Two fasteners close the metal housing of each network-cable plug for good, and the cable clamp inside pushes the two halves apart with about 72 N. Each passes a hole through both halves, 1.8 mm across at their joint and about 2 at the outer faces, 11.05 mm long from the floor of a dish on top, 2.9 mm across and 0.3 deep, to the underside, where a countersink opens at 45° a side to 2.8 mm. Port clearance allows at most 0.7 mm above the top face and 0.5 below the underside. 400,000 a year are set, at indoor temperatures up to 70 °C.

Nobody reopens the plug, so a solid rivet beats a screw and its tapped hole. Aluminium 5052 wire is soft enough to form without hammering the castings, and cold heading suits 400,000 a year.

The 1.6 shank carries half of 72 N over 2.0 mm²: 18 MPa. The head is 2.6 across, which fits the dish, and 0.6 high, so it stands only 0.3 above the top face. A small dimple marks its middle.

An orbital tool spreads the tail into the countersink and leaves a crown 0.3 proud, inside the 0.5 allowed. The tail's cone, 0.6 high, and its crown hold about 3.5 mm³, so the straight blank must stand about 1.1 mm past the underside before setting, if the shank keeps its 1.6. Near the tail the hole is about 2 across, so each millimetre of it that the shank swells to fill takes about 0.5 mm more blank: some 0.8 for a swell as long as the shank is thick, or 1.9 in all. Trial settings, cut open, must fix the length before blanks are ordered.

The model, in CadQuery:

```python
"""Rivet. As set; with a tail, the straight blank that runs so far past the shells. The origin is under the head."""

import cadquery as cq

BODY_H = 8.55
STEP = 1.4
RIVET_D = 1.6
HEAD_D = 2.6
HEAD_H = 0.6
HEAD_RIM = 0.15
HEAD_R = 1.5
DIMPLE_D = 0.8
DIMPLE_H = 0.15
DISH_H = 0.3
SINK_D = 2.8
CROWN = 0.3
HEAD_Z = BODY_H + STEP - DISH_H
GRIP = HEAD_Z + STEP
tail = 0

r, sink = RIVET_D / 2, (SINK_D - RIVET_D) / 2
end = [(r, -GRIP - tail), (0, -GRIP - tail)] if tail else [
    (r, sink - GRIP), (SINK_D / 2, -GRIP), (r, -GRIP - CROWN), (0, -GRIP - CROWN)]
rivet = (
    cq.Workplane("XZ")
    .polyline([(HEAD_D / 2, HEAD_RIM), (HEAD_D / 2, 0), (r, 0), *end, (0, HEAD_H - DIMPLE_H), (DIMPLE_D / 2, HEAD_H), (r, HEAD_H)])
    .radiusArc((HEAD_D / 2, HEAD_RIM), HEAD_R)
    .close()
    .revolve(360, (0, 0, 0), (0, 1, 0))
)

result = rivet
```
